A tug's battery plug is pulled out sideways by a flat steel handle fixed on top of it. Two leads leave the plug's back towards the vehicle's side and must turn to the tail before they reach it. This piece covers that bend and moves with the plug.

Datum: the middle of the plug's back, at the handle's underside.

- Plug: 37 mm wide, 16 mm high.
- Leads: 6 mm thick, 8 mm to each side of the middle and 8 mm down. They bend by 90° with radii of 20 and 26 mm, the larger on the forward lead.
- Handle: 3 mm thick, reaching 30 mm out; it may be drilled and tapped.
- Vehicle's side: 39 mm out. Deck edge: 20 mm forward.
- A fixed steel plate lies 16 mm down; the plug slides over it.
- 120 a year, indoors.

The outer lead's bend reaches 26 + 3 = 29 mm from the plug. The hood's inner face therefore stands at 30 mm and its outer face at 33 mm, 6 mm inside the vehicle's side.

It is a box with three sides missing: open to the plug, to the tail where the leads go, and below. What remains is a roof and two walls, all 3 mm thick. It is as wide as the plug, 37 mm, which clears the deck by 1.5 mm. Towards the tail it covers the forward lead's whole bend, which ends 26 - 8 = 18 mm behind the middle; the rear lead's ends at 20 + 8 = 28 mm, so its last 9.5 mm lie outside the hood, still 16 mm inside the vehicle's side. That misses the brief, which wants the bend covered: the roof and the outer wall must reach 9.5 mm further to the tail, which makes the hood 46.5 mm wide. It is 15 mm high, so it slides 1 mm above the steel plate.

Printed in PA12 powder, it needs no mould for 120 a year, and the plastic won't chafe the leads. Two 3.4 mm holes in the roof take M3 x 6 button head screws from below into the tapped handle. The leads pass 8 - 3 - 3 = 2 mm under the roof, which leaves 0.35 mm under these 1.65 mm heads; a cap screw's 3 mm head would press into the leads. The screws are 19 mm apart and 6 mm from the plug's back.

The model, in OpenSCAD:

```openscad
// Plug hood. Covers the leads where they leave the plug's back, and keeps their bend inside the vehicle's side; z = 0 under the handle.
// The middle of the plug's back is at x = 335, y = -161; x runs to the tail, and y inward from the vehicle's side.

$fn = 96;

CLEAR = 3.4;  // M3
PLUG = [37, 48, 16];
PLUG_NOSE = 15;
PLUG_HOLES = [19, 13.5];
PLUG_X = 335;
PLUG_Y = -120.5;
PLUG_BACK = PLUG_Y - (PLUG[1] - PLUG_NOSE / 2);
HOOD_Y = -194;  // the leads turn rearward inside the plug's hood
HOOD_WALL = 3;
HOOD_SCREW_Y = -167;
eps = 0.01;

module oblong(u0, u1, v0, v1, radius) {
    offset(r = radius)
        offset(delta = -radius)
            translate([u0, v0])
                square([u1 - u0, v1 - v0]);
}

// Holes that go down from z = 0.
module holes(points, d, depth) {
    for (p = points)
        translate([p[0], p[1], -depth - eps])
            cylinder(d = d, h = depth + 2 * eps);
}

HOOD_SCREWS = [for (i = [-1, 1]) [PLUG_X + i * PLUG_HOLES[0] / 2, HOOD_SCREW_Y]];

x0 = PLUG_X - PLUG[0] / 2;
x1 = PLUG_X + PLUG[0] / 2;
t = HOOD_WALL;

difference() {
    translate([0, 0, 1 - PLUG[2]])
        linear_extrude(PLUG[2] - 1)
            oblong(x0, x1, HOOD_Y, PLUG_BACK - 0.5, 2);
    translate([0, 0, -t - PLUG[2]])
        linear_extrude(PLUG[2])
            oblong(x0 + t, x1 + t, HOOD_Y + t, PLUG_BACK + t, 3);
    holes(HOOD_SCREWS, CLEAR, t);
}
```
